Inside a patrol robot, a short hollow column raises the camera mast from the frame up through the deck. It is welded at the bottom to an aluminium flange, 210 mm across with a 140 mm bore, whose top face is zero. At 134.6 mm it meets an aluminium ring, 158.75 mm across, with a 151.6 mm spigot pointing down. The deck's 160.75 mm hole surrounds it at 98.6 mm and is sealed with silicone. Two cable trunks leave it, one to each side, above a ledge at 25.6 mm, through rubber grommets made for 25 mm holes. The worst push on the head is 300 N, 678 mm above zero. One goes in each of 150 robots a year.

Ring and deck hole fix the outside at 158.75 mm. Tube of that size with a 3.175 mm wall has a 152.4 mm bore, which takes the 151.6 mm spigot with 0.4 mm all round. 6061 aluminium matches both neighbours for welding.

The tube is sawn to 134.6 mm. Two 25 mm holes are drilled opposite each other with centres at 57.6 mm. Their lower edges are 19.5 mm above the ledge, so the trunks come out clear of it, and their upper edges stay well below the deck.

The holes make the weakest section. There the push gives 300 × 0.62 = 186 N m on about 47,500 mm³ of section modulus, or 3.9 MPa, so they cost nothing that matters. The wall is there for welding and for the grommets to grip.

The part in build123d (millimetres):

```python
"""Collar tube."""

from build123d import *

X, Y, Z = Vector(1, 0, 0), Vector(0, 1, 0), Vector(0, 0, 1)
ABOVE = (Align.CENTER, Align.CENTER, Align.MIN)
BELOW = (Align.CENTER, Align.CENTER, Align.MAX)
RIVET_NUT_HEAD = 1.5
SKIN = 1.9
HEAVY = 9.53
HOOD_Z = 508
TUBE = 31.75
TOP_Z = HOOD_Z - SKIN - RIVET_NUT_HEAD - TUBE / 2
MAST_D = 158.75
MAST_WALL = 3.175
MAST_BASE_Z = TOP_Z - TUBE / 2
COLLAR_Z = 617
LEAD_HOLE = 25
LEAD_HOLE_Z = 540


def at(point, out=Z, across=None):
    """A place at point whose z points along out, and whose x along across."""
    return Location(Plane(Vector(point), x_dir=across, z_dir=out))


def radial(d, angles, z):
    """Places on a cylinder that look outward."""
    return [Rot(0, 0, a) * at((d / 2, 0, z), X, Y) for a in angles]


def within(outers, *inners):
    """Each inner place in each outer one."""
    return [outer * inner for outer in outers for inner in inners]


def drill(places, d, depth):
    """Holes that go down from each place."""
    with Locations(*places):
        Cylinder(d / 2, depth, align=BELOW, mode=Mode.SUBTRACT)


def disc(d, low, high, places=(Pos(),), mode=Mode.ADD):
    """A cylinder between two heights."""
    with Locations(*within(places, Pos(0, 0, low))):
        Cylinder(d / 2, high - low, align=ABOVE, mode=mode)


def round_tube(d, length):
    disc(d, 0, length)
    disc(d - 2 * MAST_WALL, 0, length, mode=Mode.SUBTRACT)


with BuildPart() as tube:
    round_tube(MAST_D, COLLAR_Z - MAST_BASE_Z - HEAVY)
    drill(radial(MAST_D, (90, 270), LEAD_HOLE_Z - MAST_BASE_Z - HEAVY), LEAD_HOLE, 2 * MAST_WALL)  # the mast's two leads leave above the ledge

result = tube.part
```
